Design the plug contact for an underwater 29 V supply, 4.5 A in normal use and 6 A at most.

The datum is the floor of the socket. A plastic insert is screwed down on that floor. From below it has a recess 5.4 mm across and 1.25 deep, then a chamber 4.5 mm across up to about 2.75 mm for an O-ring of 3 x 1, then a 3.1 mm bore to its top at 4.3. The cable's plug grips a 3 mm pin, and the pin should end 14.3 mm above the floor. Below the floor a 3.4 mm hole leads through 3 mm of plastic into the dry box, where a 0.75 mm² lead must be attached before assembly.

The contact must not move when the plug is pushed on or pulled off. Damp and chlorine can reach it when the plug is off. Each unit has two, so 100,000 a year.

A small round part at 100,000 a year, with one collar and one blind hole, suits cold heading: wire goes in and almost no scrap comes out. Brass C260 forms well cold. Heading hardens the brass and leaves it stressed, so the pin is annealed next; otherwise the barrel could split in the crimp. The pin is then nickel-plated and gilded, because damp reaches it whenever the plug is off. The nickel keeps the brass's zinc from creeping through the gold, and covers the brass under the gold's pores.

The body is 3 mm throughout, for the plug, the bore and the O-ring. The ring has 0.75 mm of room for its 1 mm cord, a squeeze of 25%. A collar 5.2 mm across and 1.2 mm high fits the insert's recess with 0.05 mm of height to spare. Trapped between insert and floor, it takes both push and pull with no further fastening.

The tail goes 4.5 mm down through the floor. Its end is a barrel with a 1.5 mm bore, 4 mm deep, sunk in the same heading operation, in which the lead is crimped. The tip tapers over its last 1 mm to find the plug. At 6 A the barrel's 5.3 mm², the smallest section, carries 1.1 A/mm².

CAD program (build123d, mm):

```python
"""Contact pin."""

from functools import cache
from build123d import *

RIB_ROOT = 1.2  # default radius of a corner rounded by turned(); the pin has none
CONTACT_D = 3
CONTACT_UP = 14.3
CONTACT_DOWN = 4.5
CONTACT_COLLAR = 5.2
CONTACT_COLLAR_H = 1.2
BARREL_BORE, BARREL_L = 1.5, 4  # each pin's tail is crimped on its lead


def turned(points, root=None, radius=RIB_ROOT):
    """The outline (r, z) revolved about z; the corner at root is rounded."""
    with BuildPart() as part:
        with BuildSketch(Plane.XZ) as side:
            Polygon(*points, align=None)
            if root:
                fillet(side.vertices().sort_by_distance((*root, 0))[0], radius)
        revolve(axis=Axis.Z)
    return part.part


def contact_outline():
    r, collar, bore = CONTACT_D / 2, CONTACT_COLLAR / 2, BARREL_BORE / 2
    return [(0, BARREL_L - CONTACT_DOWN), (bore, BARREL_L - CONTACT_DOWN), (bore, -CONTACT_DOWN), (r - 0.2, -CONTACT_DOWN), (r, 0.3 - CONTACT_DOWN), (r, 0), (collar, 0),
            (collar, CONTACT_COLLAR_H), (r, CONTACT_COLLAR_H), (r, CONTACT_UP - 1), (r - 0.6, CONTACT_UP), (0, CONTACT_UP)]


@cache
def make_contact_pin():
    return turned(contact_outline())


result = make_contact_pin()
```
